Between the coil and the variable capacitor of an RF matching network, one conductor has to carry the full series current. Dimensions are from the capacitor's axis.
- Capacitor: flat flange, 42 mm square, with M4 threads on a 32 mm square and a 20 mm nose that projects from its middle.
- An insulating mount is bolted onto the flange by the same four screws. Metal sleeves in it, 7 mm across, press on whatever lies between.
- Coil: a terminal 8.9 mm wide with an M4 screw, 43 mm to the front and 22 mm below the axis. Its contact face is level with the flange's.
- A standoff, 12 mm across, stands opposite the terminal. The space between flange and mount, and between terminal and standoff, is 1 mm.
- Current 35.4 A at 13.56 MHz; up to 4.3 kV peak to earth.
- Number a year: 400.

Both contact faces lie in one plane, so the strap can stay flat. It is laser-cut from 1 mm copper, which fills the space between flange and mount, and needs no bending.

One end is a plate that lies on the capacitor's flange and has a 20.4 mm hole for the nose and four 4.5 mm holes for the screws. The sleeves press it against the flange at each screw, so the joint is clamped metal to metal and does not depend on plastic holding its preload.

From the plate's lower edge a tongue, 16 mm wide, runs forward to the coil. That is wide enough for the 12 mm standoff to bear on it all round. RF current keeps within 0.02 mm of the surface, so this width matters more than the thickness, and silver plating lowers the loss.

At 4.3 kV a sharp corner would start corona. All six corners of the outline have a 5 mm radius, and the edges are rounded by tumbling before plating.

CAD program (CadQuery, mm):

```python
"""Tune strap, drawn flat: the origin is on the capacitor's axis, X runs to the back and Y up."""

import cadquery as cq

CLEAR = {3: 3.4, 4: 4.5, 6: 6.6}
PLAY = 0.2
W = 204
AXIS_Z = 53
TUNE_Y = W / 2
CAP_FLANGE = 42
CAP_HOLES = 32
NOSE_D = 20
COIL_R = 22
COIL_Y = 37
COIL_Z = 64
LEAD = 33
STRAP_T = 1
HOT_END = (COIL_Y + COIL_R, COIL_Z - LEAD)  # y, z


def corners(a, b=None, at=(0, 0)):
    return [(at[0] + i * a / 2, at[1] + j * (b or a) / 2) for j in (1, -1) for i in (-1, 1)]


y, z, half = HOT_END[0] - TUNE_Y, HOT_END[1] - AXIS_Z, CAP_FLANGE / 2 + 1

result = (
    cq.Workplane("XY")
    .polyline([(y - 7, z - 9), (half, z - 9), (half, half), (-half, half), (-half, z + 7), (y - 7, z + 7)])
    .close()
    .extrude(STRAP_T)
    .edges("|Z")
    .fillet(5)
    .faces(">Z")
    .workplane(origin=(0, 0, 0))
    .hole(NOSE_D + 2 * PLAY)
    .pushPoints([(y, z), *corners(CAP_HOLES)])
    .hole(CLEAR[4])
)
```
